A manipulator's forearm swings about an upright elbow and must stop at 150° each way. A peg that turns with the forearm meets a fixed lug, through a soft sleeve. Heights are from the top of the ear that carries the peg.

- Ear: steel, 20 mm thick, can be drilled to suit; peg axis 92 mm from the elbow's axis.
- A brake disc lies on the ear, from 0 to 6, with a 28 mm hole round the peg. The peg must not touch it.
- Fixed lug: from 9 to 34; its width will be cut to suit.
- The sleeve fits over the peg above the disc and is made to suit.
- Load: a 250 N push at 1.6 m, from either side. The lug's sides are parallel to its centre line, so at 150° the force on the peg has a lever of 92 × cos 30° = 80 mm, which makes it 5.0 kN.
- Must never work loose. 40 a year.

The disc's hole limits the peg, so I use 24 mm bright bar, which leaves 2 mm all round. The push acts on average 21 mm above the ear, and the weld holds the peg only from 15 mm down its hole. That gives 5.0 kN × 36 mm = 180 N m, or 133 MPa in S355.

It is 53 mm long: 20 through the full thickness of the ear and 33 above it, nearly to the top of the lug. The sleeve then meets the lug over most of its height.

A thread could loosen under blows from both sides, so the peg is welded into the ear. That lets it stay a plain cylinder with no shoulder. It is cut off, faced and chamfered, 5 mm at the foot and 1 mm at the top. The chamfers lead it into the ear and lead the sleeve on.

The weld must go on the ear's underside, as the disc leaves only 2 mm round the peg on top. The peg ends flush there, and a 1 mm chamfer like the top's would be too small a groove for the weld. The chamfer at the foot is therefore 5 mm deep at 45°, and the weld fills the groove between it and the ear's plain hole.

The model, in CadQuery:

```python
"""Elbow peg. It stands on z = 0, the ear's underside, 20 below the brief's datum.

ELBOW_DISC (the ear's top) and ELBOW_PEG_TOP are heights from a pin 69 above the ear's top.
"""

import cadquery as cq

ELBOW_DISC = -69
ELBOW_PEG_D = 24
ELBOW_PEG_TOP = -36
PEG_EAR = (50, 20)
WELD_GROOVE = 5  # chamfer at the foot, filled by the weld to the ear

PEG_L = ELBOW_PEG_TOP - ELBOW_DISC + PEG_EAR[1]

result = (
    cq.Workplane("XY")
    .circle(ELBOW_PEG_D / 2)
    .extrude(PEG_L)
    .faces(">Z")
    .edges()
    .chamfer(1)
    .faces("<Z")
    .edges()
    .chamfer(WELD_GROOVE)
)
```
